The vacuum tank of a slab lifter stands inside its control box, on the box's floor. Two ports in the tank's underside must also hold it there, and open below the floor: one for a hose elbow, one for a drain tap. Design the port.

Take the tank's underside as datum. The wall above it is 3 mm thick stainless, with an 18 mm hole. The box's floor is a 1.5 mm sheet with a 22 mm hole on the same axis. Below it there is room to reach the port and its fitting. Elbow and tap both have a G1/4 male thread, 8 mm long.

The tank weighs about 3.2 kg (0.41 L of steel at 7.9 kg/L), shared by two ports. Inside, the pressure falls to 85 kPa below atmosphere, and water collects on the bottom. The tank's ends are still open when the ports are fitted. 300 a year.

One turned piece can be port, foot and fixing stud at once, which saves brackets for the tank.

A spigot of 17.8 mm fits the hole in the tank and ends flush with the inner face, so that little water is held back at the drain. It is welded from inside, before the ends go on. That keeps the bead off the collar below, which is the tank's foot: 30 mm in diameter and 3 thick, it overlaps the floor's hole by 4 mm all round.

Below the collar an M20 x 1.5 thread passes through the floor and takes a nut. A relief, 2 mm wide, lies next to the collar. As the sheet is only 1.5 thick, the nut can clamp it without running onto the end of the thread.

G1/4 is tapped through the middle, which leaves 2.4 mm of wall at the relief. An M18 stud with the same relief would leave 1.4. The material is 304, to weld to the tank and stand the water.

CAD program (FreeCAD, mm):

```python
"""Bulkhead boss. Welded from inside before the tank's ends go on. The tank stands on its collar, and its nut and G1/4 port lie open under the box.
z = 0 is the tank's underside, and z points down"""

import FreeCAD as App
import Part
from FreeCAD import Vector

TANK_WALL = 3
BOSS_SPIGOT = 18
BULKHEAD_D, BULKHEAD_T, BULKHEAD_L, BULKHEAD_THREAD = 30, 3, 17, (20, 1.5)
BULKHEAD_RELIEF = (BULKHEAD_T, BULKHEAD_T + 2)
G14 = (13.16, 1.337)
CHAMFER = 1


def boss(d, z0, z1):
    """A round feature between two heights."""
    return Part.makeCylinder(d / 2, z1 - z0, Vector(0, 0, z0))


spigot = boss(BOSS_SPIGOT - 0.2, -TANK_WALL, 0)
collar = boss(BULKHEAD_D, 0, BULKHEAD_T)
relief = boss(BOSS_SPIGOT, *BULKHEAD_RELIEF)
thread = boss(BULKHEAD_THREAD[0], BULKHEAD_RELIEF[1], BULKHEAD_L - CHAMFER)
tip = Part.makeCone(
    BULKHEAD_THREAD[0] / 2,
    BULKHEAD_THREAD[0] / 2 - CHAMFER,
    CHAMFER,
    Vector(0, 0, BULKHEAD_L - CHAMFER),
)
bore = boss(G14[0], -TANK_WALL - 1, BULKHEAD_L + 1)

result = spigot.multiFuse([collar, relief, thread, tip]).cut(bore).removeSplitter()
Part.show(result)
```
